A third of the way up each side of a street sweeper's frame, a member runs from the front post to the rear post. The posts are 40 mm square, 1,310 mm apart between centres, and the member lies against their inner faces; cross bearers rest on top of it 95, 705 and 865 mm behind the front post's centre, and the last two carry a water tank of 62 kg when full, shared between both sides. The side door's rubber buffer also presses on its outer face, kerbs can triple the loads, and 400 are needed a year.

The tank puts 304 N on each side, or 152 N at each of two bearers. Treated as resting freely on the posts, the member sees at most 86 N m, at the bearer 705 mm back.

A 30 × 30 × 3 mm box tube, with its rounded corners, has a section modulus of about 2,450 mm³, so the stress is 35 MPa, or 105 MPa with kerb shocks. S235 yields at 235 MPa. A closed tube also gives the bearers a flat top and the door's buffer a flat side.

It is sawn square to 1,350 mm. That is the posts' spacing plus one post width, so each end overlaps its post by the full 40 mm and there is length to weld on. It needs no holes: everything that rests on it is welded or only presses against it.

The part in CadQuery (millimetres):

```python
"""Waist rail, along y. The origin is on the tube's axis, 245 ahead of the front post's centre."""

import cadquery as cq

POST, TUBE, TUBE_T = 40, 30, 3
POST_Y = (245, 1555)


def box_tube(w, h, span, wall=TUBE_T):
    length = max(span) - min(span)
    plane = cq.Workplane("XZ", origin=(0, min(span), 0))
    outer = plane.rect(w, h).extrude(-length).edges("|Y").fillet(1.5 * wall)
    inner = plane.rect(w - 2 * wall, h - 2 * wall).extrude(-length).edges("|Y").fillet(wall / 2)
    return outer.cut(inner)


rail = box_tube(TUBE, TUBE, (POST_Y[0] - POST / 2, POST_Y[1] + POST / 2))

result = rail
```
